- Travels along a turning screw and compresses the main spring of an air regulator. It must not turn itself.
- Datum: the underside of the screw's collar, where the nut rests at its upper end.
- Screw: M8 × 1.25 left-hand. Full thread starts 1.25 mm below the datum.
- A stop on the screw, 18.5 mm below the datum, must end the travel after 9 mm.
- Housing: a hexagonal shaft, 17.5 mm across flats at the datum and 17.7 at the end of the travel, at least 19.4 over its rounded corners.
- Spring: 17.2 mm outside, 11.2 mm inside, ground flat. It pushes up with as much as 560 N and has to be kept central.
- The thread tries to turn the nut with about 0.5 N m.
- Greased once, damp air. Yearly need: 100,000.

Two jobs shape this nut: a flange that slides in the hexagonal shaft, and a long thread that fits inside the spring. I head both in one piece from steel wire, trim the hexagon, pierce and tap the hole, and zinc plate it.

The flange is 17 mm across flats and 2.5 mm thick, with its corners cut to Ø19 to clear the shaft's rounded ones. That leaves 0.5 to 0.7 mm of play across the flats over the travel.

The boss is Ø10.5, so it centres the 11.2 mm spring bore, and it reaches 9.5 mm below the datum, which leaves exactly 9 mm to the stop. A recess of Ø8.3 × 1.5 mm at the top clears the screw's unfinished thread, so the nut can rest on the collar without jamming. The remaining 8 mm holds 6.4 turns, which bear about 6 MPa at 560 N.

The part in OpenSCAD (millimetres):

```openscad
// Adjusting nut.

$fn = 96;

SCREW_D = 8;
NUT_AF = 17;
NUT_D = 19;
NUT_T = 2.5;
NUT_BOSS = 10.5;
NUT_H = 9.5;
NUT_RECESS = [8.3, 1.5];  // diameter, depth
NUT_FILLET = 0.5;

eps = 0.01;

module flange() {
    translate([0, 0, -NUT_T])
        linear_extrude(NUT_T)
            intersection() {
                circle(r = NUT_AF / 2 / cos(30), $fn = 6);
                circle(d = NUT_D);
            }
}

module boss() {
    rotate_extrude()
        polygon(concat(
            [[0, 0], [0, -NUT_H]],
            [for (a = [-90 : 7.5 : 0])
                [NUT_BOSS / 2 - NUT_FILLET + NUT_FILLET * cos(a),
                 -NUT_H + NUT_FILLET + NUT_FILLET * sin(a)]],
            [[NUT_BOSS / 2, 0]]
        ));
}

difference() {
    union() {
        flange();
        boss();
    }
    translate([0, 0, -NUT_H - eps])
        cylinder(d = SCREW_D, h = NUT_H + 2 * eps);
    translate([0, 0, -NUT_RECESS[1]])
        cylinder(d = NUT_RECESS[0], h = NUT_RECESS[1] + eps);
}
```
